Six of these hold two steel plates apart in a robot's chassis, so we need 12,000 a year. The lower plate is 3 mm thick, the upper 2 mm, and the clear distance between their faces is 120 mm. At each place both plates have one 6.6 mm hole, in line, and can be reached from outside.

In the worst case, a loaded robot dropping off a sill, one of them carries 1,000 N lengthwise. It must also hold the plates square. There is 24 mm of free width round each. The chassis is indoors, but wet floors are mopped beneath it.

A plain spacer with a thread in each end is enough: an M6 screw through each plate pulls it against a square face. At 12,000 a year it runs on a bar lathe, so I choose free-cutting steel, zinc plated against damp.

The length is 120 mm. The load hardly matters: 1,000 N on the 126 mm² left round the thread is 8 MPa. The diameter comes from the seat. At 14 mm, with 0.5 mm chamfers, each face keeps about 98 mm² of contact round the plate's hole, so a screw pulling 6 kN presses the sheet with 61 MPa.

Threads are 14 mm deep in 18 mm holes. A 12 mm screw then has 9 mm of grip behind the thicker plate and cannot bottom behind the thinner one.

The model, in OpenSCAD:

```openscad
// Pillar.

$fn = 96;

BASE_Z = 85;
BASE_T = 3;
DECK_Z = 208;
BASE_TOP = BASE_Z + BASE_T;
PILLAR_D = 14;
END_THREAD = 14;
END_DRILL = 18;

CHAMFER = 0.5;
eps = 0.01;

// Upright hole from z0 to z1.
module hole(d, z0, z1) {
    translate([0, 0, z0])
        cylinder(d = d, h = z1 - z0);
}

// Upright round bar, chamfered at both ends.
module chamfered_bar(d, h, c) {
    r = d / 2;
    rotate_extrude()
        polygon([
            [0, 0], [r - c, 0], [r, c],
            [r, h - c], [r - c, h], [0, h]
        ]);
}

module pillar() {
    length = DECK_Z - BASE_TOP;

    difference() {
        chamfered_bar(PILLAR_D, length, CHAMFER);
        for (b = [[5, END_DRILL], [6, END_THREAD]]) {
            bore = b[0];
            depth = b[1];
            hole(bore, -eps, depth);
            hole(bore, length - depth, length + eps);
        }
    }
}

pillar();
```
